- Holds equipment to the 16 mm round legs of a drone; the leg's axis is the datum.
- Four carry the liquid tank. Each meets a threaded M4 insert whose flat face lies 2.5 mm from the axis, on the tank's side, with its centre 18 mm beside the leg. The tank's wall lies 12.5 mm from the axis and must not be touched.
- Two carry a radar of about 0.4 kg on a flat 3 mm plate. The plate passes 10.5 mm from the axis and has a 4.5 mm hole, also 18 mm beside the leg.
- One type should serve both.
- Worst load: 450 N on the four tank clamps together in a hard landing, nearly along the legs.
- The legs must not be drilled here.
- Rain and crop chemicals.
- 60,000 a year.

The leg may not be drilled, so the clamp must hold by friction, and one screw should both grip the leg and carry the load. That gives a slit collar with two jaws beside it.

Its section is the same all along the leg, so it is sawn from a 6063-T6 extrusion in 20 mm lengths, then drilled and slit. No mould is needed.

The collar has a 16 mm bore and 2.5 mm walls, which leaves 2 mm to the tank. The jaws are 6 mm each with a 1 mm slit, 13 mm in all. One outer face therefore lies 10.5 mm from the axis, for the radar's plate, and the other 2.5 mm on the far side, for the tank's insert. Turning the clamp round serves either.

An M4 screw at 1.5 kN gives at least 2 x 0.15 x 1,500 = 450 N of grip, against 112 N per tank clamp.

The model, in CadQuery:

```python
"""Leg clamp. A slit collar: one screw draws it shut and fixes it to what it carries."""

import math
import cadquery as cq

M4_CLEAR = 4.5
LEG_D = 16
CLIP_H, CLIP_WALL, CLIP_EAR, CLIP_HOLE, CLIP_JAWS, CLIP_SLIT = 20, 2.5, 24, 18, (6, 6), 1  # leg clamps
CLIP_BACK = LEG_D / 2 + CLIP_WALL
CLIP_GRIP = sum(CLIP_JAWS) + CLIP_SLIT

ear_x = CLIP_GRIP - CLIP_BACK
ear_y = math.sqrt(CLIP_BACK**2 - ear_x**2)  # where the ear meets the collar

# collar and ear
clamp = (
    cq.Workplane("XY", origin=(0, 0, -CLIP_H / 2))
    .moveTo(-CLIP_BACK, 0)
    .lineTo(-CLIP_BACK, CLIP_EAR)
    .lineTo(ear_x, CLIP_EAR)
    .lineTo(ear_x, ear_y)
    .threePointArc((0, -CLIP_BACK), (-CLIP_BACK, 0))
    .close()
    .extrude(CLIP_H)
    .edges("|Z")
    .filter(lambda e: e.Center().y > 1)
    .fillet(1)
)

# leg bore
clamp = clamp.cut(
    cq.Workplane("XY", origin=(0, 0, -CLIP_H / 2)).circle(LEG_D / 2).extrude(CLIP_H)
)

# slit
clamp = clamp.cut(
    cq.Workplane("XY")
    .box(CLIP_SLIT, CLIP_EAR, CLIP_H)
    .translate((CLIP_JAWS[0] + CLIP_SLIT / 2 - CLIP_BACK, CLIP_EAR / 2 + 1, 0))
)

# screw hole
clamp = clamp.cut(
    cq.Workplane("YZ", origin=(-CLIP_BACK, CLIP_HOLE, 0)).circle(M4_CLEAR / 2).extrude(CLIP_GRIP)
)

result = clamp
```
